The main conductor of a shorted quarter-wave aerial element, tuned to start at 617 MHz, lies flat on a plastic deck 41.5 mm above a reflector. Measured from the element's centre, two 9 mm ground straps rise from the reflector at x = -51, y = ±30, and a feed strap at x = -24; each ends in tabs 5 x 0.5 mm, at y = ±30 for the ground and y = 0 and ±30 for the feed, to be soldered. Deck pegs of 3 mm stand at (22, ±37). Pillars of 5.5 mm pass upward at (15, ±22). Screws with 5.6 mm heads at (-43.5, ±30) below are driven from above after fitting. An unconnected strip, whose inner edges are at x = 34 and y = ±43, must couple closely without touching. Each port carries 50 W, and 40,000 pieces are needed a year.

At 617 MHz a quarter wave is 121 mm. The ground strap gives 42 mm of it, so the plate runs on from x = -51 to x = 32, another 83 mm: 125 mm in all.

Brass C260 of 0.5 mm, tinned, solders easily and is cut flat in one stroke of a compound die.

The base, 34 x 82 mm, takes all five tabs in slots 0.7 mm wide, which leaves 0.1 mm on each side for solder. Beyond it the plate forks into two arms 8 mm wide. They carry the low-band current, and the 66 mm opening between them clears the pillars.

The outer edges stop 2 mm short of the coupled strip on three sides. The 3.6 mm peg holes leave 0.3 mm of play all round, so the plate has to be centred before it is fixed. Two 7 mm holes let a driver and the screw heads through to the ground straps. Outside and fork corners are rounded to 2 mm.

The model, in CadQuery:

```python
"""Radiator. A base that takes the straps, and two arms for the low band"""

import cadquery as cq

CARRIER_W = 116
BRASS = 0.5
PEG_HOLE = 3.6
RADIATOR_X, RADIATOR_W, ARM_W, FORK_X, RADIATOR_PEGS = (-54, 32), 82, 8, -20, [(22, -37), (22, 37)]
FEED_X = 4
FEED_REACH = 28
FEED_TAB_Y = (-30, 0, 30)
GROUND_X = -51
GROUND_Y = (-30, 30)
FOOT_HOLE = 7.5
TAB_W = 5
SOLDER_GAP = 0.1
DRIVER_HOLE = 7
TABS = [(FEED_X - FEED_REACH, y) for y in FEED_TAB_Y] + [(GROUND_X, y) for y in GROUND_Y]
SLOT_W = BRASS + 2 * SOLDER_GAP

fork = cq.Workplane("XY", origin=(FORK_X, 0, 0)).box(
    CARRIER_W, RADIATOR_W - 2 * ARM_W, BRASS, centered=(False, True, False)
)

radiator = (
    cq.Workplane("XY", origin=(RADIATOR_X[0], 0, 0))
    .box(RADIATOR_X[1] - RADIATOR_X[0], RADIATOR_W, BRASS, centered=(False, True, False))
    .cut(fork)
    .edges("|Z")
    .fillet(2)
    .faces(">Z")
    .workplane(origin=(0, 0, BRASS))
    .pushPoints(RADIATOR_PEGS)
    .hole(PEG_HOLE)
    .pushPoints([(GROUND_X + FOOT_HOLE, y) for y in GROUND_Y])
    .hole(DRIVER_HOLE)
    .pushPoints(TABS)
    .slot2D(TAB_W + SLOT_W, SLOT_W, 90)
    .cutThruAll()
)

result = radiator
```
